When someone leans on an open drop-down door, this part stops it level and takes the leverage into the base plate. There is one behind each of two hinges, so 1,200 a year.

Datum: hinge axis and the hinge bracket's centre line.
- Front plate: its rear face is 13 behind the axis. It folds rearward into a floor flange, inside radius 2, whose top is 31 below the axis.
- Bracket, in front of the plate: M4 threads facing rearward, on the centre line, level with the axis and 17 below.
- Base: an M4 screw comes up through the floor, 25 behind the axis.
- Door leaf: a tail 10 wide, centred 15.3 to the left at one hinge and to the right at the other. With the door level, it points back to 22 behind the axis, its upper face 4 above. Stop it there.
- The tail pushes up with 380 N; the bracket pulls down with 415 N.
- A deck lies 22 above the axis.

The tail comes up on either side of the centre line, so a symmetrical T serves both hinges: a 14 mm stem on the floor and a 42 mm head whose underside lies 4 above the axis.

It is milled from 6061, 22 deep. The 8 mm head bends by 380 x 8.3 / 235 = 13 MPa at the stem. Fillets of 3.2 under the head end just short of the tail.

Two 4.5 mm holes run through the stem, so long screws clamp anchor, front plate and bracket together. The couple tries to tip the anchor forward about its foot's front edge: 8,900 N mm over 9.5 mm puts about 937 N on the base screw, 107 MPa in an M4. Its thread is 7.5 deep, which leaves metal below the lower cross hole.

The front edges have 2.5 mm chamfers to clear the plate's bend. 1.5 mm would be too little for its inside radius of 2: where the chamfer ended, the bend would still stand 0.06 mm high, and the anchor would ride on it instead of lying flat on floor and plate. The extra 1 mm moves the foot's front edge back, which costs the base screw about 92 N, counted above.

The part in FreeCAD (millimetres):

```python
"""Hinge anchor. Stands behind the front plate; its head stops the leaf's tail, and it leads the open door's leverage into the base."""

import FreeCAD as App
import Part
from FreeCAD import Vector

PY = Vector(0, 1, 0)
NZ = Vector(0, 0, -1)
PITCH = {2.5: 0.45, 3: 0.5, 4: 0.7}                     # metric coarse threads
CLEAR4 = 4.5
FLOOR = 16
SHEET = 2
PLATE = 6
FACE = 19
BASE_TOP = FLOOR + PLATE
HINGE_Y = 8
HINGE_Z = 55
LEAF_W = 10
TAIL_HALF = 4
BRACKET_W, BRACKET_SCREW_Z, ANCHOR_W, ANCHOR_L, ANCHOR_EDGE = 20, 38, 14, 22, 2.5     # the edge clears the front plate's bend


def sunk(points, way, depth):
    return [point - way * depth for point in points]


BRACKET_BOLTS = [Vector(0, FACE + SHEET + ANCHOR_L - HINGE_Y, z) for z in (0, BRACKET_SCREW_Z - HINGE_Z)]
ANCHOR_BOLT = [Vector(0, FACE + 14 - HINGE_Y, FLOOR - HINGE_Z)]


def drill(shape, points, way, d, depth):
    """Holes from the points, against way, which points toward the screw's head."""
    return shape.cut([Part.makeCylinder(d / 2, depth, point, way * -1) for point in points])


def tap(shape, points, way, d, depth):
    """A blind thread, with its core hole three pitches deeper."""
    shape = drill(shape, points, way, d, depth)
    return drill(shape, points, way, d - PITCH[d], depth + 3 * PITCH[d])


front = FACE + SHEET - HINGE_Y
head_w = BRACKET_W + 2 * LEAF_W + 2
stem_h = HINGE_Z + TAIL_HALF - BASE_TOP - SHEET

head = Part.makeBox(head_w, ANCHOR_L, 8, Vector(-head_w / 2, front, TAIL_HALF))
stem = Part.makeBox(ANCHOR_W, ANCHOR_L, stem_h, Vector(-ANCHOR_W / 2, front, TAIL_HALF - stem_h))
anchor = head.fuse(stem).removeSplitter()

corners = [e for e in anchor.Edges
           if abs(abs(e.CenterOfMass.x) - ANCHOR_W / 2) < 1e-4 and abs(e.CenterOfMass.z - TAIL_HALF) < 1e-4]
anchor = anchor.makeFillet(3.2, corners)
anchor = anchor.makeChamfer(ANCHOR_EDGE, min(anchor.Faces, key=lambda f: f.CenterOfMass.y).Edges)
anchor = drill(anchor, BRACKET_BOLTS, PY, CLEAR4, ANCHOR_L)
anchor = tap(anchor, sunk(ANCHOR_BOLT, NZ, PLATE + SHEET), NZ, 4, 7.5)

result = anchor
Part.show(result)
```
